Background: a robot's head nods 25° each way on a shaft at the top of its neck. Two side plates, 46 mm apart inside, carry the head. Datum: the shaft's axis; y back, z up.

Requirements for the plate:
- The 11.98 mm shaft is slid through by hand at (0, 0).
- The nodding actuator pushes on a 6 mm pin at (50, 0), with 600 N at peak between the two plates.
- At the top, a block between the plates has M4 threads at y ±16, z 94. It is 46 mm deep in y.
- A flat deck rests across block and plates at z 100.
- The head weighs about 1.8 kg with all its parts.
- Four plates a year, indoors.

Three fixings lie in one plane, so a flat plate joins them: 5 mm 6061-T6, cut by laser, with the fits and small holes made in a jig.

The outline runs round a 16 mm radius at the shaft and a 10 mm radius at the actuator's pin, then up to a straight top edge 46 mm wide at z 100, where the deck rests. This gives a triangle, so the actuator's force passes to the shaft and the head mostly along its edges.

Each plate takes 300 N at the pin: 300 / (6 x 5) = 10 MPa on the hole, with 7 mm of metal round it. A slanting window 30 mm wide lightens the middle. The holes are 12.02 and 6.02 mm, so shaft and pin go in by hand, and 4.5 mm at the top for M4 screws. The plate is the same for left and right.

CAD program (FreeCAD, mm):

```python
"""Head cheek."""

import math

import FreeCAD as App
import Part
from FreeCAD import Vector

CLEAR = {2: 2.4, 2.5: 2.9, 3: 3.4, 4: 4.5, 5: 5.5, 6: 6.6, 8: 9}
LEAD_IN = 0.5
SLIDE = 0.02
PIN_LEAD_IN = 0.3
X = Vector(1, 0, 0)
Y = Vector(0, 1, 0)


def polar(r, angle):
    return Vector(0, r * math.cos(math.radians(angle)), r * math.sin(math.radians(angle)))


def both(v):
    return (v, -v)


def belt(*discs):
    """A face in the YZ plane bounded as by a belt round discs (y, z, radius), listed anticlockwise. A radius of 0 is a corner."""
    runs = []
    for (u, v, r), (p, q, s) in zip(discs, discs[1:] + discs[:1]):
        angle = math.degrees(math.atan2(q - v, p - u) - math.acos((r - s) / math.hypot(p - u, q - v)))
        runs.append((Vector(0, u, v) + polar(r, angle), Vector(0, p, q) + polar(s, angle), angle))
    edges = []
    for (a, b, start), (c, _, end), (u, v, r) in zip(runs, runs[1:] + runs[:1], discs[1:] + discs[:1]):
        edges.append(Part.LineSegment(a, b).toShape())
        if r > 0:
            middle = Vector(0, u, v) + polar(r, start + (end - start) % 360 / 2)
            edges.append(Part.Arc(b, middle, c).toShape())
    return Part.Face(Part.Wire(edges))


def drill(shape, points, way, d, depth):
    return shape.cut([Part.makeCylinder(d / 2, depth, p, way) for p in points])


def seat(shape, point, way, d, depth, lead=LEAD_IN):
    """A reamed or bored seat with a lead-in at each mouth."""
    r = d / 2
    tool = Part.makeCylinder(r, depth - 2 * lead, point + way * lead, way).multiFuse([
        Part.makeCone(r + lead, r, lead, point, way),
        Part.makeCone(r, r + lead, lead, point + way * (depth - lead), way),
    ])
    return shape.cut(tool)


def pin_hole(shape, point, way, d, depth):
    """A reamed hole that a pin of diameter d slides into."""
    return seat(shape, point, way, d + SLIDE, depth, lead=PIN_LEAD_IN)


BEARINGS = {"6800": (10, 19, 5, 12.9, 0, 0), "6903": (17, 30, 7, 21.2, 0, 0), "F6902": (15, 28, 7, 19.2, 30.5, 1.5), "F6801": (12, 21, 5, 14.9, 23, 1)}
ACTUATORS = {"Large actuator": (10, 11, 14, 26, 14, 30, 30, 36, 150, 120, 172, 75), "Small actuator": (6, 6, 8, 16, 8, 20, 19, 20, 76, 78, 86, 45)}
PLATE_T = 5
PIVOTS = {"Large": ("F6902", 32, 8, (24, 2)), "Small": ("F6801", 23, 6, (18, 1.6))}


def shaft_d(size):
    return BEARINGS[PIVOTS[size][0]][0] - SLIDE


def shaft_hole(size):
    return shaft_d(size) + 2 * SLIDE


def windows(shape, spans, width, depth):
    """Slots that lighten a plate, each from one centre to another."""
    return shape.cut([belt((*a, width / 2), (*b, width / 2)).extrude(X * depth) for a, b in spans])


NECK_LEVER = 50
CROSS_W, CROSS_T, CROSS_SCREW_Y = 46, 12, 16  # the block between the cheeks of an elbow or the head
HEAD_DECK_Z = 100


def make_head_cheek():
    cheek = belt((0, 0, 16), (NECK_LEVER, 0, 10), (CROSS_W / 2, HEAD_DECK_Z, 0), (-CROSS_W / 2, HEAD_DECK_Z, 0)).extrude(X * PLATE_T)
    cheek = seat(cheek, Vector(0, 0, 0), X, shaft_hole("Small"), PLATE_T)
    cheek = pin_hole(cheek, Y * NECK_LEVER, X, ACTUATORS["Small actuator"][0], PLATE_T)
    cheek = drill(cheek, [Vector(0, y, HEAD_DECK_Z - CROSS_T / 2) for y in both(CROSS_SCREW_Y)], X, CLEAR[4], PLATE_T)
    return windows(cheek, [((14, 34), (4, 64))], 30, PLATE_T)


result = make_head_cheek()
Part.show(result)
```
